Inside an animatronic head, a gearmotor hangs its crank below a 6 mm plate to flap the frill. The plate is held only in front, and its rear must be propped off the head's main beam so that the motor shaft stays upright. The beam is a 40 mm square tube whose corners are rounded to 3 mm, so its flat top is 34 mm wide, and the plate's underside lies 106 mm above it. Behind the shaft's axis, on the centre line, the turning crank sweeps out to 31 mm and the plate ends at 68 mm. The links pull on the crank with about 1.4 kN some 33 mm below the plate's middle, which puts roughly 200 N up or down on the prop. Plate and beam are of steel; 40 are wanted each year.

The gap sets this part more than the load does. Between the crank's sweep at 31 mm and the plate's edge at 68 mm there are 37 mm. A 25 mm square tube centred 50 mm behind the shaft clears the crank by 6.5 mm and leaves 5.5 mm of plate behind it for a weld.

I use 25 × 25 × 1.5 mm box tube in S355. Its section of about 137 mm² carries 200 N at under 2 MPa, so the thin wall is ample. On the beam's 34 mm flat it leaves 4.5 mm each side for fillets.

The length is 106 mm with both ends sawn square. That length matters: a short post would pull the plate down in welding and tilt the shaft it is meant to keep upright.

Without the post, the links' pull of 1.4 kN at 33 mm would bend the overhanging plate by about a degree.

CAD program (CadQuery, mm):

```python
"""Motor post. It lies along x: its upper end, under the plate, is at x = 0, and its foot on the beam at x = 106."""

import cadquery as cq

BRACE_BOX = (25, 25, 1.5)
HINGE_GAP = 100
LUG_T = 6

wide, high, wall = BRACE_BOX
length = HINGE_GAP + LUG_T

outer = cq.Workplane("YZ").rect(wide, high).extrude(length).edges("|X").fillet(1.5 * wall)
bore = (
    cq.Workplane("YZ")
    .rect(wide - 2 * wall, high - 2 * wall)
    .extrude(length)
    .edges("|X")
    .fillet(0.5 * wall)
)

result = outer.cut(bore)
```
